Ahead of a robot's sensor column, just under its camera head, a drive needs cover from rain. The drive reaches 51 mm forward of the column's flat front face and 49 mm to one side of the middle. The wanted part encloses that space at the front and sides. A 2 mm plate closes it below and a 6 mm plate above, 131 mm apart, and both are cut to its plan. The column's face is 220 mm wide over its corners, which are rounded to 4 mm. A microphone with a 16 mm thread must face forward, 70 mm above the lower plate, with 16 mm of depth behind the wall. Two cameras, 125 mm to either side of the middle, look up to 45° down past it. It may reach 180 mm ahead of the column. 120 are made a year.

A plain rectangular box as wide as the column would stand in the cameras' downward view. I let the sides run in from 216 mm at the column to 106 mm at the front, 163 mm ahead of it. The drive still fits, and the view past the front corners opens up.

One strip of 2 mm 5052-H32 gives front and both sides with two folds of about 71°. Their 16 mm outside radius leaves no sharp corner at a height where people pass. Laser cutting and folding suit so simple a strip, and the alloy takes the welds to column and plates without trouble.

The strip's ends are cut square and lie 2 mm inside the column's edges. Their inner edges all but touch the column and their outer ones stop 1.2 mm short of it, where its corner rounds away, and the weld can close that joint. The only opening is a 16.5 mm hole for the microphone. White powder coating goes on after welding.

CAD program (FreeCAD, mm):

```python
"""Upper box. The column's front face lies at y = 55 and the lower plate's top at z = 605; the front looks toward -y."""

import FreeCAD as App
import Part
from FreeCAD import Vector
from math import sin, tan

CLEAR = {2: 2.4, 3: 3.4, 4: 4.5, 5: 5.5, 6: 6.6, 8: 9, 10: 11, 12: 13, 16: 16.5, 22: 22.5}
TOWER_T, PLATE_T, TOWER_TOP = 2, 6, 742
SPINE_HALF = 110
SPINE_FRONT = 55
NOSE_HALF, TOWER_FRONT, TOWER_R = 53, -108, 16
TOWER_EAVE = TOWER_TOP - PLATE_T
RECESS_TOP = 603
PROW = [(-SPINE_HALF + 2, SPINE_FRONT - 0.7), (-NOSE_HALF, TOWER_FRONT), (NOSE_HALF, TOWER_FRONT), (SPINE_HALF - 2, SPINE_FRONT - 0.7)]
MICROPHONE_Z = 675
Y = Vector(0, 1, 0)
Z = Vector(0, 0, 1)


def outline(points):
    """A closed outline of corners (x, y) or (x, y, radius)."""
    corners = []
    for a, b, c in zip(points[-1:] + points[:-1], points, points[1:] + points[:1]):
        p, r = Vector(b[0], b[1], 0), b[2] if len(b) > 2 else 0
        if not r:
            corners.append([p])
            continue
        u = (Vector(a[0], a[1], 0) - p).normalize()
        v = (Vector(c[0], c[1], 0) - p).normalize()
        half = u.getAngle(v) / 2
        corners.append([p + u * (r / tan(half)), p + (u + v).normalize() * (r / sin(half) - r), p + v * (r / tan(half))])
    edges = []
    for a, b in zip(corners, corners[1:] + corners[:1]):
        if len(a) == 3:
            edges.append(Part.Arc(*a).toShape())
        if (a[-1] - b[0]).Length > 1e-6:
            edges.append(Part.LineSegment(a[-1], b[0]).toShape())
    return Part.Face(Part.Wire(edges))


def inset(line, t):
    """An open line of corners, moved t to its left."""
    ways = [(Vector(b[0], b[1], 0) - Vector(a[0], a[1], 0)).normalize() for a, b in zip(line, line[1:])]
    moved = []
    for p, u, v in zip(line, ways[:1] + ways, ways + ways[-1:]):
        q = Vector(p[0], p[1], 0) + Z.cross(u + v) * (t / (1 + u.dot(v)))
        moved.append((q.x, q.y))
    return moved


def bent(line, t, r):
    """The section of a sheet that lies left of the line, with inside radius r; the line turns left at each corner."""
    back = inset(line, t)
    face = line[:1] + [(x, y, r + t) for x, y in line[1:-1]] + line[-1:]
    back = back[:1] + [(x, y, r) for x, y in back[1:-1]] + back[-1:]
    return outline(face + back[::-1])


def prow(low, high):
    section = bent(PROW, TOWER_T, TOWER_R - TOWER_T)
    section.translate(Vector(0, 0, low))
    return section.extrude(Vector(0, 0, high - low))


box = prow(RECESS_TOP + TOWER_T, TOWER_EAVE)
result = box.cut(Part.makeCylinder(CLEAR[16] / 2, TOWER_T, Vector(0, TOWER_FRONT, MICROPHONE_Z), Y))
Part.show(result)
```
